- Job: the turning foot of a faucet's spout; it bears, seals, stops the swing and passes up to 5 L/min.
- Datum: underside of its flange, resting on a bush collar; depths run down from there.
- Spout tube above: Ø22 mm, end face 1 mm above the datum, bore Ø20.1 mm x 8.3 mm, permanent joint.
- Bushes, fitted bore Ø18.48 mm: depths 1 to 5.6 and 10.8 to 15.4 mm.
- Retaining pin from the side: Ø4.5 mm at depth 8 mm, tip 6.3 mm from the axis.
- 14 x 2 O-ring at depth 18 mm in a Ø17.5 mm bore.
- Below, depths 21 to 25.6 mm: two radial stop faces 210° apart, their middle 35° left of front. Swing ±60°.
- Loads: 15.5 N m bending, or 15.5 N m against a stop; 240 N lift.
- Water to 70 °C; 60,000 a year.

Nearly every feature is round and shares one axis, so the spigot is turned from brass bar, CW617N. Only the stop lug is milled.

- **Joint:** a 20.0 mm spur, 8 mm long, leaves 0.05 mm all round for braze, and the 22 mm flange seats on the tube's end.
- **Bearing:** the journal is 18.4 mm, for 0.08 mm of play.
- **Seal:** the nose is 17.2 mm, 0.15 mm clear of its bore all round. A 14.2 mm groove squeezes the O-ring 17 %.
- **Retention:** the pin's groove is 4.8 mm wide and 11.8 mm across at its root. This is the weakest section. With the 7 mm water bore through it, bending gives about 84 MPa there; against a stop, the 2.5 kN push on the lug gives about 130 MPa, plus twist.
- **Stop:** the tip is cut away except for a 90° lug, 5 mm long. With faces 210° apart, that leaves 120° of swing.

The part in CadQuery (millimetres):

```python
"""Spigot."""

import math

import cadquery as cq

EDGE = 0.4  # chamfer on cut edges
PLAY = 0.1  # off the bore's diameter, to leave room for braze round the spur
BODY_H = 104
RECESS_DEPTH = 2
SEAL_BORE = 17.5
CHAMBER_TURN = -35
SCREW_Z = 95
TUBE_D = 22
SOCKET_D = 20.1
COLLAR_H = 1
FLANGE_H, LAP, JOURNAL_D, JOURNAL_L, SPIGOT_L, SPIGOT_BORE, NOSE_GAP = 1, 8, 18.4, 15, 20.6, 7, 0.15
SPOUT_RING, SPOUT_RING_Z, GLAND_W, STRETCH = (14, 2), 85, 2.7, 0.2  # O-ring 14 x 2 and its groove
LUG_L, LUG_ANGLE, WAIST_D, WAIST_W = 5, 90, 11.8, 4.8  # stop lug on the spigot's tip, and groove for the retaining pin
COLLAR_Z = BODY_H - RECESS_DEPTH
FLANGE_Z = COLLAR_Z + COLLAR_H
LAP_D = SOCKET_D - PLAY
SEAL_D = SEAL_BORE - 2 * NOSE_GAP


def sector(radius, angle):
    """Centred on the side toward which the lug points when the spout stands straight."""
    start, middle, end = (
        (radius * math.cos(math.radians(a)), radius * math.sin(math.radians(a)))
        for a in (CHAMBER_TURN - 90 + turn for turn in (-angle / 2, 0, angle / 2))
    )
    return cq.Workplane("XY").lineTo(*start).threePointArc(middle, end).close()


spigot = (
    cq.Workplane("XZ")
    .polyline([
        (0, -SPIGOT_L - LUG_L),
        (SEAL_D / 2, -SPIGOT_L - LUG_L),  # the nose stays clear of the O-ring's bore
        (SEAL_D / 2, -JOURNAL_L - (JOURNAL_D - SEAL_D) / 2),
        (JOURNAL_D / 2, -JOURNAL_L),
        (JOURNAL_D / 2, 0),
        (TUBE_D / 2, 0),
        (TUBE_D / 2, FLANGE_H),
        (LAP_D / 2, FLANGE_H),
        (LAP_D / 2, FLANGE_H + LAP),
        (0, FLANGE_H + LAP),
    ])
    .close()
    .revolve(360, (0, 0), (0, 1))
    .faces("<Z or >Z")
    .edges()
    .chamfer(EDGE)
    .faces(">Z")
    .workplane(origin=(0, 0, 0))
    .hole(SPIGOT_BORE)
)

for z, d, width in ((SPOUT_RING_Z, SPOUT_RING[0] + STRETCH, GLAND_W), (SCREW_Z, WAIST_D, WAIST_W)):  # grooves of the O-ring and the retaining pin
    groove = (
        cq.Workplane("XY", origin=(0, 0, z - FLANGE_Z))
        .circle(JOURNAL_D)
        .circle(d / 2)
        .extrude(width / 2, both=True)
    )
    spigot = spigot.cut(groove)

# the tip is cut away but for the stop lug
lug = sector(JOURNAL_D, LUG_ANGLE).extrude(-LUG_L)
tip = cq.Workplane("XY").circle(JOURNAL_D).extrude(-LUG_L).cut(lug)
spigot = spigot.cut(tip.translate((0, 0, -SPIGOT_L)))

result = spigot
```
